- Each end of an upright flow heater needs one of these: it carries the heater, seals it and connects a hose. Two per dispenser, so 100,000 a year.
- Datum: the outer face of the heater's end plate, and the tube's axis.
- Heater: steel tube, 20 outside, reaching 8 beyond the plate. The plate is 27.4 in diameter and has a step on that face, 22.8 in diameter and 1.2 high.
- Seal: O-ring 20 × 2 on the tube.
- Hose: silicone, 6 × 9, leaving along the axis, held by a one-ear clamp.
- Frame: two bosses with 2.9 screws, 20 either side of the axis and 6 from the datum. The screws stand square to the tube; the boss faces lie 1.25 behind the axis.
- Water up to 100 °C at up to 0.5 bar; the tube stands at about 110 °C, hotter for seconds if started dry.

Constant contact with a 110 °C tube and boiling water calls for a stiff plastic that keeps its shape hot, so I mould it in PPS with 40 % glass. The shape is symmetrical, and one mould serves both ends of the heater.

A cup 27.4 across and 12 high takes the tube. The O-ring's seat is 23.2 in diameter, leaving 1.6 for the 2 mm cord: 20 % squeeze. A 20° lead-in, 1.2 deep, guides the ring in, and the heater plate's step then fills it and closes the seat. The seat lies wholly on the core, so no parting line crosses it. The bore ends 1 mm beyond the tube.

The spigot is 12 long and 7 across, with a 7.8 barb at its end; the clamp sits behind the barb. Two slides form it.

At 0.5 bar the water pushes with 0.05 × 423 mm² = 21 N. Two flat ears, 2.6 thick, pass this to the screws.

CAD program (FreeCAD, mm):

```python
"""Heater mount."""

from math import radians, tan
import FreeCAD as App
import Part
from FreeCAD import Vector

WALL = 2.5
DRAFT = 0.6
CLEAR = 3.3
TUBE_D = 20
GLAND_D = 23.2
GLAND_H = 2.7
CUP_D = 27.4
LEAD_IN, LEAD_ANGLE = 1.2, 20  # into an O-ring's seat, as ISO 3601-2
SPIGOT_D = 7
SPIGOT_BORE = 4.5
SPIGOT_L = 12
HOSE_BORE = 6
BARB_D, BARB_L = 7.8, 3.5
HEATER_END = 8
MOUNT_H, MOUNT_EAR = 12, 20
SIDES = (-1, 1)


def less(length, angle=DRAFT):
    """What a drafted face draws in over its length."""
    return length * tan(radians(angle))


def turned(*points):
    """A profile of (radius, z) turned about z."""
    wire = Part.makePolygon([Vector(r, 0, z) for r, z in points + points[:1]])
    return Part.Face(wire).revolve(Vector(0, 0, 0), Vector(0, 0, 1), 360)


def rectangle(length, width, z):
    """A rectangular wire centred on the z axis."""
    x, y = length / 2, width / 2
    return Part.makePolygon([
        Vector(-x, -y, z), Vector(x, -y, z), Vector(x, y, z), Vector(-x, y, z), Vector(-x, -y, z)])


ear, floor = MOUNT_EAR + 5, -HEATER_END - 1
tip = -MOUNT_H - SPIGOT_L
shank = tip + BARB_L

# For hose of 6 bore: a shank for the clamp, and a barb.
body = turned(
    (0, 0), (CUP_D / 2, 0), (CUP_D / 2 - less(MOUNT_H), -MOUNT_H),
    (SPIGOT_D / 2, -MOUNT_H), (SPIGOT_D / 2, shank + 0.2), (BARB_D / 2, shank),
    (HOSE_BORE / 2 + 0.1, tip), (0, tip))

ears = Part.makeLoft([
    rectangle(2 * ear, WALL + 0.1, 0),
    rectangle(2 * (ear - less(MOUNT_H, 0.5)), WALL + 0.1 - 2 * less(MOUNT_H, 0.5), -MOUNT_H),
], True, True)

# An O-ring's seat under z = 0, with its lead-in, then the tube's socket and the spigot's bore.
seat = LEAD_IN + GLAND_H
tube_r, bore_r = (TUBE_D + 0.5) / 2, (SPIGOT_BORE + 0.2) / 2
cavity = turned(
    (0, 0), (GLAND_D / 2 + less(LEAD_IN, LEAD_ANGLE), 0), (GLAND_D / 2, -LEAD_IN), (GLAND_D / 2, -seat),
    (tube_r - less(seat), -seat), (tube_r - less(-floor), floor),
    (bore_r, floor), (bore_r - less(floor - tip), tip), (0, tip))

screws = [
    Part.makeCylinder(CLEAR / 2, 4, Vector(s * MOUNT_EAR, -2, -MOUNT_H / 2), Vector(0, 1, 0))
    for s in SIDES
]

result = body.fuse(ears).cut(cavity).cut(screws).removeSplitter()
Part.show(result)
```
